- Function: the free-side pivot of a small scanning mirror. A motor shaft carries the other side.
- Datum: the outer face of the pivot's ball bearing, measured inward along the axis.
- Bearing 685 from 0 to 5 mm: bore 5 mm, inner ring 6.9 mm across. It sits in a fork cheek that stands 3 mm proud outside it, with an 11 mm opening.
- Mirror cradle: a blind 5 mm bore from 6 to 21 mm. An M3 set screw comes in from the side at 11 mm.
- The cradle is already between the cheeks, so the axle goes in from outside, through the bearing.
- Load: under 0.1 kg of mirror at 6 g, about 6 N. It swings ±20°, slowly.
- Open to vacuum. One a year.

Six newtons on a 5 mm pin is nothing, so fits and assembly decide the shape. The axle has to pass through the bearing, sit tight in it, and still slide into the cradle.

It therefore has two diameters. The first 5 mm behind the head is a full 5.00 mm and seats in the inner ring. The rest is 4.98 mm and slips through by hand, so only the last 5 mm of travel needs a push.

A head 6.8 mm across and 2 mm thick stops against the inner ring. It is smaller than the ring's 6.9 mm, so it can't rub on the shield, and it stays within the cheek's 3 mm recess.

The shank ends at 18 mm, 3 mm short of the bottom of the bore, so the head seats first. The set screw bears on the round shank. Stainless steel 303 turns cleanly and needs no coating. All of it is turned from bar.

The model, in build123d:

```python
"""Stub axle."""

from build123d import *

BEARING_685 = (5, 6.9, 11, 5)
FORK_GAP = 56
CRADLE_L = 54
CRADLE_BORE = 15
SHAFT_D = 5


def area(loop):
    return sum(a[0] * b[1] - a[1] * b[0] for a, b in zip(loop, loop[1:] + loop[:1])) / 2


def outline(points, r=0):
    """A polygon, with round corners if r is given."""
    with BuildSketch() as sketch:
        Polygon(*(points if area(points) > 0 else points[::-1]), align=None)
        if r:
            fillet(sketch.vertices(), r)
    return sketch.sketch


def half(profile):
    """The half section (r, z) of a round piece."""
    return Plane.XZ * outline(profile)


def solid_of(outside, bore=0):
    """The half section of a turned piece from its outside, which rises in z."""
    return half([(bore / 2, outside[0][1]), *outside, (bore / 2, outside[-1][1])])


STUB_L = BEARING_685[3] + (FORK_GAP - CRADLE_L) / 2 + CRADLE_BORE - 3
STUB_OUTSIDE = [(3.4, -2), (3.4, 0), (SHAFT_D / 2, 0), (SHAFT_D / 2, BEARING_685[3]), (SHAFT_D / 2 - 0.01, BEARING_685[3] + 0.5), (SHAFT_D / 2 - 0.01, STUB_L - 0.4), (SHAFT_D / 2 - 0.4, STUB_L)]

with BuildPart() as stub:
    revolve(solid_of(STUB_OUTSIDE), Axis.Z)

result = stub.part
```
